A prosthetic hand comes off its wrist plug only after a deliberate twist. This pin rides in a track in the plug's top face, climbs a sill and then pushes a catch sideways. Heights are from the plug's top face.

- Track: 2.8 mm wide, floor at -2 mm; the sill rises 0.6 mm from that floor.
- Above, the pin slides in a 5.2 mm bore in the aluminium collar, from +1 mm to a flat roof at +17.4 mm.
- A coil spring, 5 mm outside and 3 mm inside, presses it down. It must be 10.2 mm long with the pin on the track's floor, and gives 74 N there and about 90 N when lifted. It must never be shortened by more than 0.8 mm.
- A sideways force of 60 to 80 N, before friction, should lift the pin on to the sill, without jamming.
- The catch is a 1.5 mm steel pin whose top stands at +0.5 mm.
- 150 a year.

The lifting force sets the point. On a cone that rises at 40°, 74 to 90 N of spring ask 74 × tan 40° = 62 N to 76 N sideways. The point ends in a 0.9 mm flat and its cone is 0.67 mm high, so the 0.6 mm sill always meets the slope and not the straight side.

Above the cone the pin is 2.5 mm thick, with 0.15 mm of play on each side of the track. The body is 5.17 mm across and 6 mm long, to guide it in the bore, and its top face is the spring's seat, 10.2 mm below the roof. A 2.8 mm stem runs up inside the coils and ends 0.8 mm short of the roof. It keeps the spring straight and is also the stop that protects it.

All of this is round, so I turn it from 420 stainless, harden it against wear at sill and catch, and grind the body.

CAD program (build123d, mm):

```python
"""Release pin. Its stem guides the spring, and meets the roof of the bore before the coils close.
z = 0 is the plug's underside; the plug's top face is at z = 16."""

from math import radians, tan
from build123d import *

PLUG_H = 16
RELEASE_D = 2.5
TRACK_DEPTH = 2
RELEASE_TIP_D, RELEASE_RAMP = 0.9, 40
RELEASE_BORE = 5.2
RELEASE_BODY = (17.2, 23.2)
RELEASE_LIFT = 0.8
RELEASE_SPRING_FITTED = 10.2
RELEASE_STEM_D = 2.8
TURN_LOCK_D = 2.5
JOURNAL_PLAY = 0.03  # of the ground body in its bore, taken off the body
LEAD_IN = 0.3


def profile(plane, corners, grow=0):
    """A polygon on a plane; a third number rounds that corner."""
    flat = [c[:2] for c in corners]
    if sum(a[0] * b[1] - a[1] * b[0] for a, b in zip(flat, flat[1:] + flat[:1])) < 0:
        flat.reverse()
    with BuildSketch(plane) as sketch:
        Polygon(*flat, align=None)
        for corner in corners:
            if len(corner) > 2:
                fillet(sketch.vertices().sort_by_distance((*corner[:2], 0))[0], corner[2])
        if grow:
            offset(amount=grow)
    return sketch.sketch


def half_section(points):
    """(radius, z) points of a turned piece."""
    return profile(Plane.XZ, list(points))


def solid_section(outside):
    return half_section([(0, outside[0][1]), *outside, (0, outside[-1][1])])


TRACK_FLOOR = PLUG_H - TRACK_DEPTH
RELEASE_ROOF = RELEASE_BODY[1] + RELEASE_SPRING_FITTED
TURN_LOCK_R, RELEASE_R = ((d - JOURNAL_PLAY) / 2 for d in (TURN_LOCK_D, RELEASE_BORE))
RELEASE_OUTSIDE = [(RELEASE_TIP_D / 2, TRACK_FLOOR), (RELEASE_D / 2, TRACK_FLOOR + (RELEASE_D - RELEASE_TIP_D) / 2 * tan(radians(RELEASE_RAMP))), (RELEASE_D / 2, RELEASE_BODY[0]),
                   (RELEASE_R, RELEASE_BODY[0]), (RELEASE_R, RELEASE_BODY[1] - 0.2), (RELEASE_R - 0.2, RELEASE_BODY[1]), (RELEASE_STEM_D / 2, RELEASE_BODY[1]),
                   (RELEASE_STEM_D / 2, RELEASE_ROOF - RELEASE_LIFT - LEAD_IN), (RELEASE_STEM_D / 2 - LEAD_IN, RELEASE_ROOF - RELEASE_LIFT)]

with BuildPart() as part:
    revolve(solid_section(RELEASE_OUTSIDE), Axis.Z)

result = part.part
```
